To load filament by hand, the operator turns the extruder's drive shaft with a wheel on its free end. The shaft is 8 mm in diameter, with a flat 3.2 mm from its axis over the last 10 mm and an M4 thread in its end. With the shaft's end as datum, the housing's face is 12 mm in; there a 22 mm bore leads to a 608 bearing, whose outer side is 15 mm in. The wheel must also hold that bearing's inner ring, about 12 mm across, against a shoulder on the shaft, without touching the outer ring or the housing. Turning takes about 0.5 N m. 10 a year.

At 56 mm across, the wheel needs 0.5 / 0.028 = 18 N at the rim, easy for two fingers. Fourteen scallops, 2 mm deep, give them grip.

A 12 mm hub reaches 15 mm along the shaft and meets only the bearing's inner ring. The M4 screw in the shaft's end pulls the wheel on. Powder printing is true only to about 0.3 mm: with a bore just 15 mm deep, a hub that much short would stop on the shaft's end, and the bearing could leave its shoulder by as much. So the bore is 15.6 mm deep, and the hub always meets the ring first. That leaves 2.4 mm under the screw's 7.6 mm head to bear its pull. Tightened to 0.5 N m and no further, the screw pulls with about 0.5 / (0.2 × 0.004) = 625 N, which is 625 / (π × 7.6 × 2.4) = 11 MPa in shear, and PA12 bears that. The rim stops 4 mm short of the housing.

The torque goes through a flat inside the bore, which meets the shaft's over 9.5 mm, so the screw needn't carry it. It ends 0.5 mm before the shaft's flat does, so it doesn't stop the wheel short of the ring either. If the pressure rises evenly toward the flat's edge, it peaks at 3 × 500 / (9.5 × 2.4²) = 27 MPa, which PA12 bears. The bore has 0.3 mm of play.

The wheel is hollow behind a 3 mm web to save weight. Powder printing makes the scallops, hollow and inner flat together.

The part in FreeCAD (millimetres):

```python
"""Hand wheel, about the shaft's axis Z. The shaft's end is at z = -46, and the housing lies toward +Z."""

import math

import FreeCAD as App
import Part
from FreeCAD import Vector

SHAFT_D = 8
SHOULDER_X = -24
SHAFT_END = -46
SHAFT_FLAT = 3.2
WHEEL_D, WHEEL_FROM, WHEEL_TO = 56, -52, -38
LEAD_IN = 0.5
CLEAR = {2.9: 3.3, 3: 3.4, 4: 4.5, 5: 5.5, 8: 9}


def block(x0, x1, y0, y1, z0, z1):
    """A box between two corners."""
    return Part.makeBox(x1 - x0, y1 - y0, z1 - z0, Vector(x0, y0, z0))


def boss(d, start, end):
    """A cylinder from one point to another."""
    way = Vector(*end) - Vector(*start)
    return Part.makeCylinder(d / 2, way.Length, Vector(*start), way)


def lead_in(d, at, inward):
    """The chamfer at a bore's mouth."""
    return Part.makeCone(d / 2 + LEAD_IN, d / 2 - LEAD_IN, 2 * LEAD_IN, Vector(*at), Vector(*inward))


FLAT_L = 10
END_ROOM = 0.6  # beyond the shaft's end, so that the hub meets the bearing's ring first

seat, floor = SHAFT_END - 3, SHAFT_END - END_ROOM

wheel = boss(WHEEL_D, (0, 0, WHEEL_FROM), (0, 0, WHEEL_TO))
wheel = wheel.makeChamfer(1.5, [e for e in wheel.Edges if isinstance(e.Curve, Part.Circle)])

grips = []
for i in range(14):
    angle = 2 * math.pi * i / 14
    x, y = (WHEEL_D / 2 + 2) * math.cos(angle), (WHEEL_D / 2 + 2) * math.sin(angle)
    grips.append(boss(8, (x, y, WHEEL_FROM), (x, y, WHEEL_TO)))
wheel = wheel.cut(grips)

recess = boss(WHEEL_D - 10, (0, 0, WHEEL_FROM + 3), (0, 0, WHEEL_TO))
recess = recess.cut(boss(16, (0, 0, WHEEL_FROM + 3), (0, 0, WHEEL_TO)))
wheel = wheel.cut(recess)

wheel = wheel.fuse(boss(12, (0, 0, WHEEL_TO), (0, 0, SHOULDER_X - 7))).removeSplitter()
wheel = wheel.cut(boss(SHAFT_D + 0.3, (0, 0, floor), (0, 0, 0)))
wheel = wheel.cut(lead_in(SHAFT_D + 0.3, (0, 0, SHOULDER_X - 7), (0, 0, -1)))
wheel = wheel.fuse(block(-3, 3, SHAFT_FLAT + 0.15, 4.5, floor, SHAFT_END + FLAT_L - 0.5)).removeSplitter()
wheel = wheel.cut(boss(CLEAR[4], (0, 0, seat), (0, 0, SHAFT_END)))
wheel = wheel.cut(boss(9, (0, 0, WHEEL_FROM), (0, 0, seat)))

result = wheel.removeSplitter()
Part.show(result)
```
